Two of these close on bottles and cans up to 70 mm across in a waste sorting claw, 800 a year, among glass fines and grit. Each turns in a 15.4 mm wide slot on a 6 mm pin with an 8 mm bush, 33 mm to the side of an air cylinder's rod; the claw's body ends 28 mm below the pins. The rod moves from 12.5 mm below pin height to 11.5 mm above it, and this upward stroke of 24 mm shuts the claw. Its 7 mm wide eye lies in the middle of the slot and carries a cross pin with a 10 mm roller, 4 mm wide, on each side, one for each finger; a finger gets up to 215 N from its roller.

Grit wears soft metal, so the fingers are 7075-T6, hard anodised. The outline is laser cut from plate bought milled to 15 ± 0.1 mm, since plate as rolled can be 0.5 mm over and would jam in the 15.4 mm slot; only step, slot and pin hole then need milling.

**Lever.** Both levers and the eye share the slot, so each lever is milled down to 3.75 mm: 2 × 3.75 + 7 = 14.5 mm. A slot 10.1 mm wide lets the roller shift as the finger swings. At the step, 215 N × 25 mm bends the lever at about 32 MPa.

**Jaw.** It reaches 66 mm below the pin, 38 mm below the body. The hook thus passes the middle of a 70 mm can pushed up against the body. The jaw is cranked by 19°, so that the ridged faces stand parallel when shut and the tips meet in the middle. The hook stands 7 mm in from the ridges and holds the can from below.

The 40° swing opens the tips to 91 mm.

The model, in CadQuery:

```python
"""Finger."""

import math
import cadquery as cq

SLIP = 0.02
PRESS = 0.02


def polar(radius, angle, centre=(0, 0)):
    return centre[0] + radius * math.cos(math.radians(angle)), centre[1] + radius * math.sin(math.radians(angle))


STROKE = 25
FINGER_PIVOT, FINGER_THICK, FINGER_LONG, FINGER_HOOK, PIN = (33, -28), 15, 66, 7, 6
CLAW_SHUT = STROKE - 1  # the fingertips meet before the piston reaches its cap
FINGER_SHUT = math.degrees(math.atan((CLAW_SHUT - STROKE / 2) / FINGER_PIVOT[0]))
FINGER_LEVER = 3.75
FINGER_SLOT = (-32.5, -35.5)
ROLLER, FINGER_BUSH = (PIN + SLIP, 10, 4), (PIN + 0.05, 8, FINGER_THICK)


def finger_blank():
    """At mid stroke: the lever points along -x to the rod. The jaw is cranked, so that shut its ridges stand parallel and its hooked tip lies on the claw's middle."""
    tip, knee = -FINGER_PIVOT[0], 32 - FINGER_LONG
    ridges = [(tip + FINGER_HOOK + 2 * (1 - k % 2), knee - 3.5 * k) for k in range(7)]
    jaw = (
        cq.Workplane("XY")
        .polyline([(7, 0), (-7, 0), (-14, -28), *ridges, (tip, FINGER_HOOK - FINGER_LONG), (tip, -FINGER_LONG), (-18, -FINGER_LONG), (-5, -36)])
        .close()
        .extrude(FINGER_THICK)
        .rotate((0, 0, 0), (0, 0, 1), FINGER_SHUT)
    )

    # two round ends joined by their tangents
    end = (FINGER_SLOT[1], 0)
    turn = math.degrees(math.acos((8 - 9) / end[0]))
    lever = (
        cq.Workplane("XY")
        .moveTo(*polar(8, -turn))
        .threePointArc((8, 0), polar(8, turn))
        .lineTo(*polar(9, turn, end))
        .threePointArc(polar(9, 180, end), polar(9, -turn, end))
        .close()
        .extrude(FINGER_THICK)
    )
    return cq.Workplane("XY").circle(9).extrude(FINGER_THICK).union(lever).union(jaw)


def pocket(low, high, diameter, top, bottom):
    """A pocket with round corners between two levels."""
    (u0, v0), (u1, v1) = low, high
    return (
        cq.Workplane("XY", origin=((u0 + u1) / 2, (v0 + v1) / 2, bottom))
        .box(u1 - u0, v1 - v0, top - bottom, centered=(True, True, False))
        .edges("|Z")
        .fillet(diameter / 2)
    )


ROLLER_ROOM = ROLLER[1] / 2 + 0.05

# step for the rod's eye
step = pocket((-52, -16), (-10, 16), 13, FINGER_THICK + 1, FINGER_LEVER)

# slot for the roller
slot = pocket((FINGER_SLOT[1] - ROLLER_ROOM, -ROLLER_ROOM), (FINGER_SLOT[0] + ROLLER_ROOM, ROLLER_ROOM), 9, FINGER_LEVER + 1, -0.3)

# seat of the pivot bush
seat = cq.Workplane("XY", origin=(0, 0, -1)).circle((FINGER_BUSH[1] - PRESS) / 2).extrude(FINGER_THICK + 2)

result = finger_blank().cut(step).cut(slot).cut(seat)
```
